- Covers a motion sensor's circuit board and clamps it firmly under a gimbal's camera cradle, so that it feels exactly what the camera does.
- Datum: the cradle's flat underside, z = 0; the pod hangs below it, centred on x = y = 0.
- Board: 28.4 × 20.4 × 1.6 mm, flat against the cradle, with two holes at x = ±11.5, y = 4. M2 threads in the cradle lie above them.
- Parts and cable under the board need 5 mm of depth. The cable comes down through the board's middle.
- A thumb screw's knob passes with its edge at y = −17.
- Load: its own weight, and a knock from a hand while the camera is balanced.
- Its weight counts in the camera's balance. Dry indoor use. 100 a year.

The pod has two jobs, to cover and to clamp, and one printed PA12 piece does both without a mould.

It is an open tray, 32 × 24 mm outside and 10.5 mm deep, which stays 5 mm clear of the knob. The walls are 1.5 mm and the floor is 1.8 mm. The inside is 29 × 21 mm, so the board drops in with 0.3 mm all round.

Two bosses of Ø6.4 rise from the floor and stop 1.1 mm below the rim, so the board stands 0.5 mm proud of it and the rim stays that far from the cradle. A step of exactly the board's thickness wouldn't clamp every board: a board may be 0.16 mm thin and the printed step 0.3 mm too deep, so the rim would meet the cradle first and the board would be loose by up to 0.46 mm. With the 0.5 mm, the same two M2 screws press even that board against the metal cradle, and hold the pod. Under the board 7.6 mm remains for parts and cable.

The screw heads sink 2 mm into the underside, and the lower edges are chamfered by 1.2 mm for the hands that work beside it.

The model, in CadQuery:

```python
"""Sensor pod. Hangs under the cradle from z = 0; its two bosses clamp the inertial sensor's board."""

import cadquery as cq

CLEAR = {2: 2.4, 2.5: 2.9, 3: 3.4, 4: 4.5, 5: 5.5, 6: 6.6}


def under(z):
    """A face that looks down; its y is the piece's -y."""
    return cq.Plane(origin=(0, 0, z), xDir=(1, 0, 0), normal=(0, 0, -1))


BOARD = 1.6
POD = (30, 22, 11)
POD_SCREWS = 23
RIM_GAP = 0.5  # from the cradle to the rim, so that the bosses clamp even a thin board in a deep print
pod_holes = [(s * POD_SCREWS / 2, -4) for s in (-1, 1)]

pocket = (
    cq.Workplane("XY")
    .rect(POD[0] - 1, POD[1] - 1)
    .extrude(1.8 - POD[2])
    .edges("|Z")
    .fillet(1.5)
)

bosses = (
    cq.Workplane("XY", origin=(0, 0, -BOARD))
    .pushPoints([(s * POD_SCREWS / 2, 4) for s in (-1, 1)])
    .circle(3.2)
    .extrude(-(POD[2] - BOARD - 1.5))
)

pod = (
    cq.Workplane("XY", origin=(0, 0, -RIM_GAP))
    .rect(POD[0] + 2, POD[1] + 2)
    .extrude(RIM_GAP - POD[2])
    .edges("|Z")
    .fillet(3)
    .faces("<Z")
    .edges()
    .chamfer(1.2)
    .cut(pocket)
    .union(bosses)
    .copyWorkplane(cq.Workplane(under(-POD[2])))
    .pushPoints(pod_holes)
    .cboreHole(CLEAR[2], 4.4, 2, depth=POD[2])
)

result = pod
```
